The electrical box at the rear of a tracked mulcher needs a right-hand side that also fixes the box to the chassis.

Positions are (forward, up) in mm from the ground at mid-track:
1. It lies against the chassis wall's inner face. M8 screws come through the wall at (-110, 422), (-160, 342), (-290, 248) and (-402, 206).
2. A roll cage's foot bolts to its outside with M8 at (-400, 488) and (-348, 483), bringing up to 250 N.
3. The box spans -447 to -288 and ends at height 635. Its back cover is held by M6 screws at -431, at heights 280, 380 and 590.
4. A gearbox fills -207 to -63, up to height 318. A 40 mm square tube crosses at (-110, 355).
5. An alternator's end stands 6 mm inside the wall's inner face, centred on (-185, 510). Its air slots, out to 52 mm radius, must stay open.
6. Screws are driven from outside only.

Everything that this side must reach lies in one plane, so it is a flat plate: 3 mm DC01, laser-cut, to be welded to the box's inner sheets.

The rear part is a full wall, from 185 to 635 mm high. From it an arm runs forward to the screw at (-110, 422), which gives the four wall screws a base of nearly 300 mm. The lower edge steps over what stands in the way: it lies at 322 above the gearbox, 4 mm clear, and passes behind and over the cross tube with 8 and 17 mm.

Above the arm the edge dips in a wide curve to 440 mm. With only 3 mm to the alternator, a closed sheet would choke it; the curve leaves all its air slots open.

Six 10.5 mm holes centre M8 weld nuts, for the wall screws and the cage foot, so no hand is needed inside. The back cover's holes are plain 6.6 mm.

The model, in FreeCAD:

```python
"""Right panel."""

import math
import FreeCAD as App
import Part
from FreeCAD import Vector

CLEAR = {5: 5.5, 6: 6.6, 8: 9, 10: 11, 12: 13.5}  # clearance holes, ISO 273
WELD_NUT_HOLE = {8: 10.5, 10: 12.5}
REAR_X = -445
PANEL_T = 3
BOX_TOP = 635
BOX_FRONT = -288
PANEL_FOOT = [(REAR_X - 2, BOX_TOP), (REAR_X - 2, 185, 5), (-255, 185, 10), (-255, 322, 20), (-138, 322, 8), (-138, 392, 8), (-92, 392, 8)]
PANEL_RIGHT = [(-92, 464, 10), (-150, 464, 4), (-175, 440, 50), (-225, 440, 60), (-266, 490, 60), (BOX_FRONT, 545, 30), (BOX_FRONT, BOX_TOP)]
PANEL_BOLTS = [(-110, 422), (-160, 342), (-290, 248), (-402, 206)]
BACK_SCREWS, PANEL_SPARE_HOLE = [(-431, z) for z in (280, 380, 590)], (-210, 389)
CAGE_AT = (-448, 744)
CAGE_LEAN = 5.5
REAR_FOOT_BOLTS = [(72, -250), (125, -250)]


def polar(radius, angle, centre=(0, 0)):
    return centre[0] + radius * math.cos(math.radians(angle)), centre[1] + radius * math.sin(math.radians(angle))


def turned_by(point, angle, origin=(0, 0)):
    """Where a point of a side view lies if that view is turned nose down about its origin."""
    return polar(point[1], 90 - angle, polar(point[0], -angle, origin))


def outline(points, y=0):
    """A face in the side view at y through the corners (x, z) or (x, z, radius)."""
    spots, bends = [Vector(p[0], y, p[1]) for p in points], []
    for k, (spot, point) in enumerate(zip(spots, points)):
        if len(point) < 3 or not point[2]:
            bends.append([spot])
            continue
        a, b = (spots[k - 1] - spot).normalize(), (spots[(k + 1) % len(spots)] - spot).normalize()
        half, r = math.acos(a.dot(b)) / 2, point[2]
        bends.append([spot + a * (r / math.tan(half)), spot + (a + b).normalize() * (r / math.sin(half) - r), spot + b * (r / math.tan(half))])
    edges = []
    for bend, after in zip(bends, bends[1:] + bends[:1]):
        if len(bend) == 3:
            edges.append(Part.Arc(*bend).toShape())
        if (after[0] - bend[-1]).Length > 1e-6:
            edges.append(Part.LineSegment(bend[-1], after[0]).toShape())
    return Part.Face(Part.Wire(edges))


def hole(spot, diameter):
    """A cylinder through the panel at (x, z)."""
    return Part.makeCylinder(diameter / 2, PANEL_T + 2, Vector(spot[0], -PANEL_T / 2 - 1, spot[1]), Vector(0, 1, 0))


front = PANEL_RIGHT

panel = outline(PANEL_FOOT + front, -PANEL_T / 2).extrude(Vector(0, PANEL_T, 0))
holes = [hole(p, WELD_NUT_HOLE[8]) for p in PANEL_BOLTS + [turned_by(b, CAGE_LEAN, CAGE_AT) for b in REAR_FOOT_BOLTS]]
holes += [hole(p, CLEAR[6]) for p in BACK_SCREWS + [PANEL_SPARE_HOLE]]

result = panel.cut(holes)
Part.show(result)
```
